A hull cleaning robot hangs its equipment from a deck plate by two side frames. This is the right one. x runs outward from the centre plane, y astern, z up from the hull (mm).

- Deck plate: underside z 375; M6 at x 176, y −500, −350, −90, 50, 200, 345, 505. Two round openings of 150 mm, at x 243, y −182 and 435, pass the thrusters' water.
- Nose plate: top z 204, out to x 156; M6 at x 131, y −408, −358, −308; lifts with 212 N.
- Cross members end at x 152 inside and x 156 outside. M5 at y −291 and 548 (z 334, 353); 120 (z 222, 290, 353); 0 and 350 (z 232, 353); 522 (z 230, 274); −274 (z 221, 335).
- Two thrusters on the outside: M5 at y −194, −170, 423, 447, z 310 and 342; 195 N vertically, 87 outboard.
- Foam fills x below 150, z 300 to 375, ahead of y −302.
- Cables cross at z 238, y −258, −128, −42, 470; a 13 mm hose at y −330, z 268, at 45° in plan.
- Seawater; 30 a year.

The frame has to join two horizontal plates to many upright faces, so one folded sheet does it. I laser-cut 4 mm 5052 aluminium, which bends well and stands seawater, fold it twice at 5 mm inside radius, and anodise it.

The top flange turns outward, because foam fills the space inside up to the deck plate. The foot turns inward onto the nose plate, and is only 135 mm long, where the three bolts are. Small notches at both ends of the foot let it fold without tearing the web.

The top flange is cut back to the edge of the deck plate's two openings, by arcs of 75 mm radius about x 243, y −182 and 435. A flange that runs on at x 188 stands 20 mm into both openings, and covers 13 mm of each thruster's mouth, about 7% of its area. The arcs come within 7 mm of the bend, so they are cut after folding, and before anodising.

The nose plate's 212 N acts 23 mm from the web's middle: 4.9 N·m on a section of 135 × 4² / 6 = 360 mm³, or 14 MPa.

Ten windows turn the web into a truss. They save mass and let the cables and the hose through. Seven have their lower edges at z 230, and clips on four of these carry the cables at z 238.

The part in CadQuery (millimetres):

```python
"""Right keel."""

import math
import cadquery as cq

SIDES = (-1, 1)
CLEAR = {3: 3.4, 4: 4.5, 5: 5.5, 6: 6.6, 8: 9, 10: 11}


def both(*spots):
    return [(s * x, y) for s in SIDES for x, y in spots]


DECK_Z = 381
WELL_X, WELL_YS, WELL_THROAT = 243, (-182, 435), 150
PLATE_T = 6
SHEET_T = 4
SHEET_R = 5
FRAME_TOP, FRAME_BOTTOM = DECK_Z - PLATE_T, 204
KEEL_IN = 152
KEEL_OUT = KEEL_IN + SHEET_T
KEEL_FRONT, KEEL_REAR, KEEL_CHIN = -564, 560, -437
KEEL_FLANGE_X, KEEL_BOLT_X, KEEL_BOLT_YS = 188, 176, (-500, -350, -90, 50, 200, 345, 505)
KEEL_FOOT_X, KEEL_FOOT_YS, FOOT_BOLT_X, FOOT_BOLT_YS = 118, (-425, -290), 131, (-408, -358, -308)
KEEL_WINDOWS = [[(-540, 350), (-450, 238), (-416, 238), (-416, 350)], [(-402, 350), (-402, 246), (-394, 246), (-318, 350)], [(-384, 230), (-222, 230), (-222, 318), (-320, 318)],
                [(-152, 230), (-82, 230), (-152, 340)], [(-140, 350), (-66, 230), (-16, 230), (-16, 350)], [(16, 230), (102, 230), (102, 350), (16, 350)],
                [(138, 230), (222, 230), (138, 340)], [(150, 350), (236, 234), (322, 350)], [(250, 230), (334, 230), (334, 340)], [(366, 230), (506, 230), (506, 296), (366, 296)]]
END_RIB_YS, MID_RIB_Y = (-291, 548), 120
END_RIB_KEEL_ZS = (334, 353)
MID_RIB_KEEL_ZS = (222, 290, 353)
STERN_PLATE_Y = 522
STERN_BOLT_ZS = (230, 274)
BRACE_Y = -274
BRACE_BOLT_ZS = (221, 335)
WELL_MOUTH_Z = 365
PAD_HOLES = both((12, -23), (12, -55))
SADDLE_YS = (0, 350)
SADDLE_BOLT_ZS = (232, 353)


def bend(centre, side, up, r, t, y0, y1):
    """A right-angled bend along y: the quarter ring on the given side (x) and up (z) of its centre."""
    x, z = centre
    ro, c = r + t, math.sqrt(0.5)
    return (
        cq.Workplane("XZ", origin=(x, y0, z))
        .moveTo(side * r, 0)
        .lineTo(side * ro, 0)
        .threePointArc((side * ro * c, up * ro * c), (0, up * ro))
        .lineTo(0, up * r)
        .threePointArc((side * r * c, up * r * c), (side * r, 0))
        .close()
        .extrude(y0 - y1)
    )


def level(z):
    return cq.Workplane("XY", origin=(0, 0, z))


KEEL_HOLES = [*[(y, z) for y in END_RIB_YS for z in END_RIB_KEEL_ZS], *[(MID_RIB_Y, z) for z in MID_RIB_KEEL_ZS], *[(y, z) for y in SADDLE_YS for z in SADDLE_BOLT_ZS],
              *[(STERN_PLATE_Y, z) for z in STERN_BOLT_ZS], *[(BRACE_Y, z) for z in BRACE_BOLT_ZS], *[(y + x, WELL_MOUTH_Z + z) for y in WELL_YS for x, z in PAD_HOLES]]


def make_right_keel():
    """A truss with a flange outward under the deck plate, and a foot inward on the nose plate."""
    top, low, (a, b) = FRAME_TOP - SHEET_T - SHEET_R, FRAME_BOTTOM + SHEET_T + SHEET_R, KEEL_FOOT_YS
    side = cq.Workplane("YZ", origin=(KEEL_IN, 0, 0))

    # web
    relief = [(a - SHEET_T, FRAME_BOTTOM), (a - SHEET_T, low + 3), (a, low + 3), (a, low), (b, low), (b, low + 3), (b + SHEET_T, low + 3), (b + SHEET_T, FRAME_BOTTOM)]
    web = (
        side.polyline([(KEEL_FRONT, top), (KEEL_FRONT, 350), (KEEL_CHIN, FRAME_BOTTOM), *relief, (KEEL_REAR, FRAME_BOTTOM), (KEEL_REAR, top)])
        .close()
        .extrude(SHEET_T)
    )
    corners = [(KEEL_FRONT, 350, 10), (KEEL_CHIN, FRAME_BOTTOM, 4), (KEEL_REAR, FRAME_BOTTOM, 20), *[(y, low + 3, 1.5) for y in (a - SHEET_T, a, b, b + SHEET_T)]]
    for y, z, r in corners:
        corner = cq.selectors.NearestToPointSelector((KEEL_IN + SHEET_T / 2, y, z))
        web = web.edges("|X").edges(corner).fillet(r)
    for window in KEEL_WINDOWS:
        web = web.cut(side.polyline(window).close().extrude(SHEET_T).edges("|X").fillet(4))
    web = web.cut(side.pushPoints(KEEL_HOLES).circle(CLEAR[5] / 2).extrude(SHEET_T))

    # flange
    flange = (
        level(FRAME_TOP)
        .polyline([(KEEL_OUT + SHEET_R, KEEL_FRONT), (KEEL_OUT + SHEET_R + 3, KEEL_FRONT), (KEEL_FLANGE_X, KEEL_FRONT + 20), (KEEL_FLANGE_X, KEEL_REAR), (KEEL_OUT + SHEET_R, KEEL_REAR)])
        .close()
        .extrude(-SHEET_T)
        .edges("|Z and >X and >Y")
        .fillet(6)
        # clears the deck plate's openings; cut after folding
        .cut(level(FRAME_TOP).pushPoints([(WELL_X, y) for y in WELL_YS]).circle(WELL_THROAT / 2).extrude(-SHEET_T))
        .cut(level(FRAME_TOP).pushPoints([(KEEL_BOLT_X, y) for y in KEEL_BOLT_YS]).circle(CLEAR[6] / 2).extrude(-SHEET_T))
    )

    # foot
    foot = (
        level(FRAME_BOTTOM)
        .polyline([(KEEL_IN - SHEET_R, a), (KEEL_IN - SHEET_R, b), (KEEL_FOOT_X, b), (KEEL_FOOT_X, a)])
        .close()
        .extrude(SHEET_T)
        .edges("|Z and <X")
        .fillet(6)
        .cut(level(FRAME_BOTTOM).pushPoints([(FOOT_BOLT_X, y) for y in FOOT_BOLT_YS]).circle(CLEAR[6] / 2).extrude(SHEET_T))
    )

    return (
        web.union(bend((KEEL_OUT + SHEET_R, top), -1, 1, SHEET_R, SHEET_T, KEEL_FRONT, KEEL_REAR))
        .union(flange)
        .union(bend((KEEL_IN - SHEET_R, low), 1, -1, SHEET_R, SHEET_T, a, b))
        .union(foot)
    )


result = make_right_keel()
```
